Sixteen hundred of these a year join two folding blades to a drone's motor, turning at up to 2,800 rpm, where each blade pulls outward with about 800 N. From the shaft's axis and the motor's face, the holder fits a 10 mm pilot and four M3 screws on a 20 mm circle; the blades pivot at 38 mm to each side on 6 mm shoulder bolts with 16 mm shoulders, under a cap 3.42 mm thick. Each blade root is 7 mm thick and 22 mm wide with a round end, lies between two 1 mm washers of 18 mm, and must swing 90° either way and stop there; a nut under each bolt, on a 1 mm washer of 10 mm, sets its friction.

Root and washers need 7 + 2 = 9 mm between floor and cap, so a middle block rises 9 mm above a 4 mm floor. The bolt's 16 mm shoulder then ends 0.4 mm short of the floor's underside. Tightening the nut squeezes the washers and sets the friction.

Each bolt is held at both ends. Half of 800 N on 6 × 3.4 mm of floor is about 20 MPa, which is light for 7075-T6.

The block ends 27 mm from the axis. That is where the side of a 22 mm root arrives at 90°, so its corners are the stops. Coves of 11.5 mm radius let the round roots turn.

Two 11 × 19 mm windows lighten it. It is milled from flat bar in two set-ups, tumbled and anodised.

CAD program (CadQuery, mm):

```python
"""Blade holder. Its horns stop the folded blades. The bolts' shoulders bear in 3.4 of its floor and end 0.4 short of the nuts' washers, so the nuts set the blades' friction."""

import cadquery as cq

M3 = 3.4
PILOT_D = 10
PROP_CIRCLE = 20
PIVOT_R = 38
HOLDER_T = 4
HOLDER_W = 26
SHOULDER_HOLE = 6.1
ROOT_R = 11
ROOT_T = 7
BLADE_WASHER = 1
HOLDER_H = HOLDER_T + ROOT_T + 2 * BLADE_WASHER
BOTH = (1, -1)


def holder_outline():
    """The floor's plan, which the cap shares."""
    horn, w = PIVOT_R - ROOT_R, HOLDER_W / 2
    return [(horn, w), (-horn, w), (-PIVOT_R - 9, 7.5), (-PIVOT_R - 9, -7.5), (-horn, -w), (horn, -w), (PIVOT_R + 9, -7.5), (PIVOT_R + 9, 7.5)]


PIVOTS = [(s * PIVOT_R, 0) for s in BOTH]
HOLDER_COVE, HOLDER_WINDOWS = ROOT_R + 0.5, [(s * 18, 0) for s in BOTH]

floor = (
    cq.Workplane("XY")
    .polyline(holder_outline())
    .close()
    .extrude(HOLDER_T)
    .edges("|Z and (<X or >X)")
    .fillet(7)
)
horns = (
    cq.Workplane("XY", origin=(0, 0, HOLDER_T))
    .rect(2 * (PIVOT_R - ROOT_R), HOLDER_W)
    .extrude(HOLDER_H - HOLDER_T)
)
coves = (
    cq.Workplane("XY", origin=(0, 0, HOLDER_T))
    .pushPoints(PIVOTS)
    .circle(HOLDER_COVE)
    .extrude(HOLDER_H - HOLDER_T)
)
windows = (
    cq.Workplane("XY")
    .pushPoints(HOLDER_WINDOWS)
    .rect(11, 19)
    .extrude(HOLDER_H)
    .edges("|Z")
    .fillet(3.6)
)
pilot = cq.Workplane("XY").circle(PILOT_D / 2).extrude(HOLDER_H)
prop_holes = (
    cq.Workplane("XY")
    .polarArray(PROP_CIRCLE / 2, 45, 360, 4)
    .circle(M3 / 2)
    .extrude(HOLDER_H)
)
shoulder_holes = (
    cq.Workplane("XY")
    .pushPoints(PIVOTS)
    .circle(SHOULDER_HOLE / 2)
    .extrude(HOLDER_T)
)

result = (
    floor.union(horns)
    .cut(coves)
    .cut(windows)
    .cut(pilot)
    .cut(prop_holes)
    .cut(shoulder_holes)
)
```
